- One of two folding blades on a survey drone's rotor that turns clockwise, seen from above.
- Each rotor lifts 19.6 N in hover at 2,900 rpm and 45 N at 4,400 rpm.
- Datum: the blade's pivot, parallel to the rotor's axis and 21.5 mm from it.
- The pivot is a 6 mm bush between two plates 6.0 mm apart. A 1.0 mm washer and a spring that works at 0.6 mm share that gap with the blade.
- The blade swings open by itself and folds by at least 90° for transport.
- Neighbouring rotors stand 600 mm apart, so the tip stays within 290 mm of the rotor's axis.
- Outdoors, -15 to 50 °C; brushes against grass.
- 1,200 a year, easily swapped by hirers' staff.

The tip is 245 mm from the pivot, which makes a 533 mm rotor and leaves about 67 mm to the next one. A large, slow rotor needs the least power for its lift.

The twist gives about 254 mm of pitch over the outer half. At 2,900 rpm air passes the disc at about 6 m/s. The section 185 mm from the pivot moves at 63 m/s, so air arrives at 5.5°, and the blade there is set at 11°. The chord grows to 52 mm at 70 mm out and falls to 8 mm at the tip.

Glass-filled nylon is moulded with the gate at the root, so that the fibres lie along the pull. That pull is large: 27 g x 0.12 m x (461 rad/s)² is about 0.7 kN. The root is therefore a full 18 mm eye, 4.4 mm thick, which is what washer and spring leave free. Across its 6.2 mm hole the mean stress is about 13 MPa. Bending adds to it further out and needs a spin test.

The eye fits either way up and also on the drone's two anticlockwise rotors, where the blade would push down instead of lifting. "CW" therefore stands in raised letters, 6 mm high and 0.3 mm proud, on the underside 45 mm from the pivot. The blade is right when its letters face the ground and match the hub's. They show a wrong fit but don't prevent it.

The hub's designer is asked to laser-mark "CW" or "CCW", 4 mm high, on the underside of the plate that stays on the motor, between the shaft's hole and a blade's eye. There it is seen beside the blade until the lower plate goes on. The anticlockwise blade's designer is asked for "CCW" in the same raised letters.

CAD program (build123d, mm):

```python
"""CW propeller blade."""

import math
from build123d import *

BLADE_ROOT_T = 4.4
BLADE_EYE_D = 18
BLADE_EDGE = 0.8
BLADE_STATIONS = (0, 0.1, 0.3, 0.55, 0.8, 1)  # along the chord
BLADE_ROWS = [(5, 13, 4, 0, 0, 0), (14, 17, 4, 3, 0, 0), (27, 30, 4, 17, 1, -1), (45, 47, 4, 25, 3, -2), (70, 52, 3.8, 22, 4, -1), (105, 48, 3.4, 18, 4, 1),
              (145, 40, 2.9, 14, 3, 3), (185, 31, 2.3, 11, 3, 5), (220, 21, 1.7, 9.5, 4, 7), (245, 8, 1.1, 8.5, 7, 8)]
# "CW", read from below: each letter's place along the blade, and its corners (x, y, radius)
MARK = [(41, [(2, 3, 0), (-2, 3, 2), (-2, -3, 2), (2, -3, 0), (2, -2, 0), (-1, -2, 1), (-1, 2, 1), (2, 2, 0)]),
        (47.5, [(-3.5, 3, 0), (-2.25, -3, 0), (-1.25, -3, 0), (0, 1.1, 0), (1.25, -3, 0), (2.25, -3, 0), (3.5, 3, 0),
                (2.4, 3, 0), (1.7, -0.9, 0), (0.5, 3, 0), (-0.5, 3, 0), (-1.7, -0.9, 0), (-2.4, 3, 0)])]
MARK_Y, MARK_DROP = -3, 0.33  # the drop leaves 0.3 square to the pitched face


def rounded(corners, inset=0.0):
    """A face through anticlockwise corners (x, y, radius), moved in by inset."""
    marks = []
    for before, (x, y, r), after in zip(corners[-1:] + corners[:-1], corners, corners[1:] + corners[:1]):
        here = Vector(x, y)
        a, b = (here - Vector(*before[:2])).normalized(), (Vector(*after[:2]) - here).normalized()
        turn = math.atan2(a.cross(b).Z, a.dot(b))
        here += Vector(-a.Y - b.Y, a.X + b.X).normalized() * (inset / math.cos(turn / 2))
        r = r and max(r - inset * math.copysign(1, turn), 0.5)
        run = r * math.tan(abs(turn) / 2)
        marks.append((here - a * run, here + (b - a).normalized() * (r / math.cos(turn / 2) - r), here + b * run))
    edges = []
    for arc, following in zip(marks, marks[1:] + marks[:1]):
        if (arc[0] - arc[2]).length > 1e-6:
            edges.append(Edge.make_three_point_arc(*arc))
        edges.append(Edge.make_line(arc[2], following[0]))
    return Face(Wire(edges))


def turned(profile):
    """A body of revolution about z through (radius, z) or (radius, z, corner radius)."""
    with BuildPart() as body:
        revolve(Plane.XZ * rounded([(*p, 0)[:3] for p in profile]), Axis.Z)
    return body.part


def polar(r, angle):
    return r * math.cos(math.radians(angle)), r * math.sin(math.radians(angle))


def blade_point(row, hand, along, across):
    """A point of a blade's section: along runs from the leading edge (0) to the trailing (1), across from the back (1) to the face (-1). Thrust is toward -z."""
    x, chord, thickness, angle, sweep, rise = row
    share = min(max(along, 0), 1)
    belly = math.sin(math.pi * share**0.65)
    camber = min(angle / 10, 1) * 0.14 * chord * along * (1 - along)
    y, height = polar((0.5 - along) * chord, angle)
    return Vector(x, -hand * (y - sweep), -(height + rise + camber + across * (BLADE_EDGE + (thickness - BLADE_EDGE) * belly) / 2))


def blade_section(row, hand):
    back, face = ([blade_point(row, hand, s, across) for s in BLADE_STATIONS] for across in (1, -1))
    curves = [Edge.make_spline(points, parameters=list(BLADE_STATIONS)) for points in (back, face)]
    return Face(Wire([curves[0], Edge.make_line(back[-1], face[-1]), curves[1], Edge.make_line(face[0], back[0])]))


hand = -1

with BuildPart() as blade:
    loft([blade_section(row, hand) for row in BLADE_ROWS])
    r, half = BLADE_EYE_D / 2, BLADE_ROOT_T / 2
    add(Rot(0, 0, 180) * turned([(0, -half), (r - 0.1, -half), (r, 0), (r - 0.1, half), (0, half)]))
    Hole(3.1)
    lowered = Pos(0, 0, MARK_DROP) * blade.part  # the letters follow its twisted underside
    for x, letter in MARK:
        add((lowered & Solid.extrude(Pos(x, MARK_Y, -10) * rounded(letter), (0, 0, 20))).solids())

result = blade.part
```
